A toothed belt on the right of a robot's forearm drives the wrist's reducer at up to 5,400 rpm. Cover it, so that no finger or loose bag gets in.

Datum: the wrist's bend axis on the cheek's outer face; x runs forward, z up.
- Cheek outline: a band round circles of radius 46 at x = 0 and 42 at x = -151.
- M3 threads at (29.3, ±29.3), (-76.5, ±39.5) and (-160.7, ±36.2).
- Pulleys at x = 0 and x = -111, 38 across at most; shafts and pulleys end 31 from the face.
- A reducer flange round the datum, 76 across, stands out 8 with its screw heads.
- A sheet bracket passes round the outside between x = -179 and -91: 49 above and below the axis line, and 62 from the face.
- Removed for belt changes.
- 100 a year; no moulding tools.

The pulleys fix the depth. They end 31 mm from the cheek; 2 mm of air and a 3 mm wall make 36. That leaves 26 mm to the bracket outside, less than the pulleys' 31, so the bracket comes off first.

I print it in PA12 powder, which needs no tool for so deep a shell, and paint it. The outline follows the cheek, and the outer edge is rounded by 10 mm.

Screws as long as the cover is deep would be clumsy. Each M3 head instead sits in a notch open to the side, 10 mm above the cheek, so an M3 x 16 does.

The pads under the front pair of notches need a check against the reducer. They reach in to a radius of 36.5 mm, and the flange has 38. A round relief, 76.8 mm across and 8.5 deep, cuts them back so that the cover sits flat.

CAD program (build123d, mm):

```python
"""Belt cover. On the forearm's right, behind the bracket.
The brief's datum lies at x = 451, y = -51, z = 0; the cover stands out from the cheek toward -y."""

from dataclasses import dataclass, replace
from math import acos, atan2, cos, degrees, hypot, radians, sin, tan
from build123d import *

FOREARM = 451
FOREARM_CHEEK = ((FOREARM, 0, 46), (300, 0, 42))
FOREARM_OUT = 51
FOREARM_COVER = 24
WRIST_HALF = 30
COVER_WALL = 3
SERVO_NOSE = 19
GEAR_FLANGE = 76
PULLEY_5 = 52
SPACER_L = WRIST_HALF + PULLEY_5 - FOREARM_OUT - SERVO_NOSE  # spacers under the belt motor's plate; this cover is so much deeper than the one on the forearm's left, which has 24
PITCH = {2: 0.4, 2.5: 0.45, 3: 0.5, 4: 0.7, 5: 0.8, 6: 1, 8: 1.25, 10: 1.5, 12: 1.75, 16: 2}
WASHERS = {8: (8.4, 16, 1.6), 12: (13, 24, 2.5)}  # ISO 7089
CLEARANCE = {2: 2.4, 2.5: 2.9, 3: 3.4, 4: 4.5, 5: 5.5, 6: 6.6, 8: 9, 12: 13.5}
SINK = {2: 4.4, 2.5: 5, 3: 6, 4: 7.5, 5: 9.5, 6: 11, 8: 14, 12: 20}
RIGHT = Rot(90, 0, 0)


def polar(r, angle, centre=(0, 0)):
    return centre[0] + r * cos(radians(angle)), centre[1] + r * sin(radians(angle))


@dataclass(frozen=True)
class Holes:
    """Like holes in one face, whose z points out of the metal. kind: drill, flat (bottomed), tap or ream.
    sunk: depth of a counterbore of diameter sink; without it, a countersink."""

    kind: str
    d: float
    depth: float
    face: Location
    spots: tuple = ((0, 0),)
    through: bool = False
    sink: float = 0
    sunk: float = 0
    fine: float = 0

    pitch = property(lambda s: s.fine or PITCH[s.d])
    drill = property(lambda s: round(s.d - s.pitch + 0.001, 2 if s.d <= 3 else 1) if s.kind == "tap" else s.d)
    drilled = property(lambda s: s.depth + (0 if s.through else 2 * s.pitch if s.kind == "tap" else 1 if s.kind == "ream" else 0))

    def at(self, place):
        return replace(self, face=place * self.face)

    def places(self):
        return [self.face * Pos(*spot) for spot in self.spots]

    def threads(self):
        return [{"male": False, "d": self.d, "pitch": self.pitch, "from": list(p.position), "to": list((p * Pos(0, 0, -self.depth)).position)}
                for p in self.places()]


@dataclass(frozen=True)
class Screws:
    """Like screws whose heads bear on one face; grip is what they clamp."""

    d: float
    length: float
    grip: float
    face: Location
    spots: tuple = ((0, 0),)
    standard: str = "ISO4762"

    label = property(lambda s: f"{s.standard} M{s.d:g}x{s.length:g}")

    def at(self, place):
        return replace(self, face=place * self.face)

    def places(self):
        return [self.face * Pos(*spot) for spot in self.spots]

    def clear(self, sunk=0, depth=None):
        return Holes("drill", CLEARANCE[self.d], (depth or self.grip) + sunk, self.face * Pos(0, 0, sunk), self.spots, True,
                     SINK[self.d] if sunk else 0, sunk)

    def washer_places(self):
        return [place * Pos(0, 0, -WASHERS[self.d][2]) for place in self.places()]

    def spot_faced(self, sunk):
        """Clearance holes, each with a seat for a washer."""
        _, outside, t = WASHERS[self.d]
        return Holes("drill", CLEARANCE[self.d], self.grip - t + sunk, self.face * Pos(0, 0, sunk - t), self.spots, True, outside + 1, sunk)

    def tapped(self, through=0):
        depth = through or round(self.length - self.grip + 2 * PITCH[self.d], 1)
        return Holes("tap", self.d, depth, self.face * Pos(0, 0, -self.grip), self.spots, bool(through))


def drill(*patterns):
    """Cuts the holes into the part that is being built."""
    cutters = []
    for h in patterns:
        r, tip = h.d / 2, 0 if h.through or h.kind == "flat" else h.drill / 2 * tan(radians(31))
        mouth = [(0, 0), (h.sink / 2, 0), (h.sink / 2, -h.sunk), (r, -h.sunk)] if h.sunk else [(0, 0), (r, 0)]
        mouth = [(0, 0), (h.sink / 2, 0), (r, r - h.sink / 2)] if h.sink and not h.sunk else mouth
        end = [(h.drill / 2, -h.depth), (h.drill / 2, -h.drilled)] if h.drilled > h.depth else []
        cutter = solid_of([*mouth, (r, -h.depth), *end, (0, -h.drilled - tip)])
        cutters += [place * cutter for place in h.places()]
    add(cutters, mode=Mode.SUBTRACT)


def broken(points):
    """The outline with its corners cut: a third number on a point is the size of its chamfer."""
    out = []
    for before, p, after in zip([points[-1], *points], points, [*points[1:], points[0]]):
        for q in (before, after) if len(p) > 2 else (None,):
            share = p[2] / hypot(q[0] - p[0], q[1] - p[1]) if q else 0
            out.append((p[0] + (q[0] - p[0]) * share, p[1] + (q[1] - p[1]) * share) if q else tuple(p))
    return [p for p, q in zip(out, [*out[1:], out[0]]) if hypot(p[0] - q[0], p[1] - q[1]) > 1e-6]


def shape(points, plane=Plane.XZ, r=0):
    """A polygon; on the default plane it is the half section (radius, z) of a turned piece."""
    points = broken(points)
    area = sum(p[0] * q[1] - q[0] * p[1] for p, q in zip(points, [*points[1:], points[0]]))
    with BuildSketch(plane) as sketch:
        Polygon(*(points if area > 0 else points[::-1]), align=None)
        if r:
            fillet(sketch.vertices(), r)
    return sketch.sketch


def solid_of(points):
    with BuildPart() as part:
        revolve(shape(points), Axis.Z)
    return part.part


def side(y):
    """The plane (x, z) at y, looking to the arm's right."""
    return Plane.XZ.offset(-y)


def tangent(a, b):
    """The outward direction of the side that runs from circle a to circle b, counterclockwise."""
    return degrees(atan2(b[1] - a[1], b[0] - a[0]) - acos((a[2] - b[2]) / hypot(b[0] - a[0], b[1] - a[1])))


def wrap(circles, plane, grow=0):
    """The outline of a band laid round circles (x, y, r), given counterclockwise."""
    circles = [(x, y, r + grow) for x, y, r in circles]
    with BuildSketch(plane) as sketch:
        with BuildLine():
            for before, c, after in zip([circles[-1], *circles], circles, [*circles[1:], circles[0]]):
                start, end = tangent(before, c), tangent(c, after)
                CenterArc(c[:2], c[2], start, (end - start) % 360)
                Line(polar(c[2], end, c), polar(after[2], end, after))
        make_face()
    return sketch.sketch


def disc(d, plane, *spots):
    with BuildSketch(plane) as sketch:
        with Locations(*(spots or [(0, 0)])):
            Circle(d / 2)
    return sketch.sketch


def on_arc(circle, angle, inset):
    return (*polar(circle[2] - inset, angle, circle), angle)


def on_side(a, b, share, inset):
    angle = tangent(a, b)
    p, q = polar(a[2] - inset, angle, a), polar(b[2] - inset, angle, b)
    return p[0] + (q[0] - p[0]) * share, p[1] + (q[1] - p[1]) * share, angle


@dataclass(frozen=True)
class Cover:
    """A side cover on a cheek; each screw (x, z, outward direction) sits in a notch of the rim."""

    circles: tuple
    y: float
    depth: float
    edge: float
    seat: float
    screw: tuple
    notches: tuple

    def screws(self):
        return Screws(*self.screw, self.seat, Pos(0, -self.y - self.seat, 0) * RIGHT, tuple(n[:2] for n in self.notches))


def mirrored_notches(notches, about_x):
    return (*notches, *((x, -z, -a) if about_x else (-x, z, 180 - a) for x, z, a in notches))


FOREARM_LID = Cover(FOREARM_CHEEK, FOREARM_OUT, FOREARM_COVER, 10, 10, (3, 16),
                    mirrored_notches((on_arc(FOREARM_CHEEK[0], 45, 4.5), on_side(*FOREARM_CHEEK, 0.5, 4.5),
                                      on_arc(FOREARM_CHEEK[1], 105, 4.5)), True))


def through(p, face, spots=((0, 0),), bite=17, cells=1, d=None, sunk=True):
    """Screws that pass through a profile into what lies behind, sunk to the floor of its slot or not. face: where they leave the profile."""
    grip = cells * p.cell - p.floor * sunk
    return Screws(d or p.thread, 5 * round((grip + bite) / 5), grip, face * Pos(0, 0, grip), spots)


c = replace(FOREARM_LID, depth=FOREARM_COVER + SPACER_L)
relief = GEAR_FLANGE + 0.8

face, sink = side(-c.y), SINK[c.screw[0]] + 0.5
with BuildPart() as room:
    extrude(wrap(c.circles, face, -COVER_WALL), c.depth - COVER_WALL)
    fillet(room.faces().sort_by(Axis.Y)[0].edges(), c.edge - COVER_WALL)
    extrude(disc(sink + 3.6, face, *c.screws().spots), c.depth, mode=Mode.SUBTRACT)
    if relief:
        extrude(disc(relief, face, c.circles[0][:2]), c.seat - 1.5)
with BuildPart() as part:
    extrude(wrap(c.circles, face), c.depth)
    fillet(part.faces().sort_by(Axis.Y)[0].edges(), c.edge)
    add(room.part, mode=Mode.SUBTRACT)
    with BuildSketch(face.offset(c.seat)):
        for x, z, angle in c.notches:
            with Locations(polar(sink / 2, angle, (x, z))):
                SlotCenterToCenter(sink, sink, rotation=angle)
    extrude(amount=c.depth, mode=Mode.SUBTRACT)
    drill(c.screws().clear())

result = part.part
```
